- Four of these tie a front and a rear plate into a collar round a square tube. The collar steadies a locking post that carries about 70 N along the tube.
- Datum: the tube's axis. The tube is 25 mm square.
- The plates lie on the tube's front and rear faces. The rear one is 1.5 mm thick, the front one 3 mm.
- Their 3.4 mm holes are 15.5 mm to each side of the axis, and 16 mm above and below the post.
- Screws enter from both plates, by 4.5 mm at the rear and 5 mm at the front.
- The plates must grip the tube, whatever its tolerance, and not just close on the spacers.
- Indoor use, near sweat. Yearly need: 3,200.

Grip on the tube decides the length. A spacer of 25 mm could take all the clamping itself, so I make it 0.2 mm shorter than the tube. The screws then bow the thin rear plate by the missing 0.2 mm, and it presses on the tube. A fixed length of 24.8 mm would do that only for a tube of full width. Extruded tube of this size can be 0.2 mm or more under, and at 24.8 mm the plates would then close on the spacers and not grip. So the length follows the tube: each batch is measured before its spacers are turned, and the width of its narrowest piece is entered in the program as `OUTER`. The 25 mm entered now gives 24.8 mm; a tube of 24.8 mm gets spacers of 24.6 mm. Wider pieces of the batch bow the plate a little more. The spacers stay with their batch of tube.

The hole's axis is 3 mm from the tube's side, so 6 mm is the largest diameter that fits. At that size the four barrels also lie against the tube's sides and keep the collar from shifting.

It is turned from 6061 bar, drilled 2.5 mm right through and tapped M3 from each end. The 7 mm of thread is more than either screw enters. Both rims have a 0.3 mm chamfer, so that no burr holds a plate off.

The part in build123d (millimetres):

```python
"""Collar spacer. z runs forward along it from the middle of its rear end; the tube's axis passes 15.5 mm to one side, at half the spacer's length."""

from build123d import *

M3, M4, M5 = 3, 4, 5
TAP_DRILL = {M3: 2.5, M4: 3.3, M5: 4.2}
BLIND_THREAD = 7
LEAD_IN = 0.3
OUTER = 25  # the tube's width: enter the narrowest piece of each batch before its spacers are turned
SPACER_D, SQUEEZE = 6, 0.2  # the collar's spacers are short, so that its rear plate bows and grips the tube
LOW = (Align.CENTER, Align.CENTER, Align.MIN)
Z = Vector(0, 0, 1)


def facing(at, way):
    """The place at a point whose z axis points that way."""
    return Plane(at, z_dir=way).location


def bore(at, way, d, depth, lead_in=0):
    with Locations(facing(at, way)):
        Cylinder(d / 2, depth, align=LOW, mode=Mode.SUBTRACT)
        if lead_in:
            Cone(d / 2 + lead_in, d / 2, lead_in, align=LOW, mode=Mode.SUBTRACT)


def ring(outer, inner, length, lead_in=0):
    with BuildPart() as part:
        Cylinder(outer / 2, length, align=LOW)
        if lead_in:
            chamfer(part.edges().filter_by(GeomType.CIRCLE), lead_in)
        if inner:
            Cylinder(inner / 2, length, align=LOW, mode=Mode.SUBTRACT)
    return part.part


COLLAR_SPACER_L = OUTER - SQUEEZE

with BuildPart() as spacer:
    add(ring(SPACER_D, TAP_DRILL[M3], COLLAR_SPACER_L, LEAD_IN))
    bore((0, 0, 0), Z, M3, BLIND_THREAD)
    bore(Z * COLLAR_SPACER_L, -Z, M3, BLIND_THREAD)

result = spacer.part
```
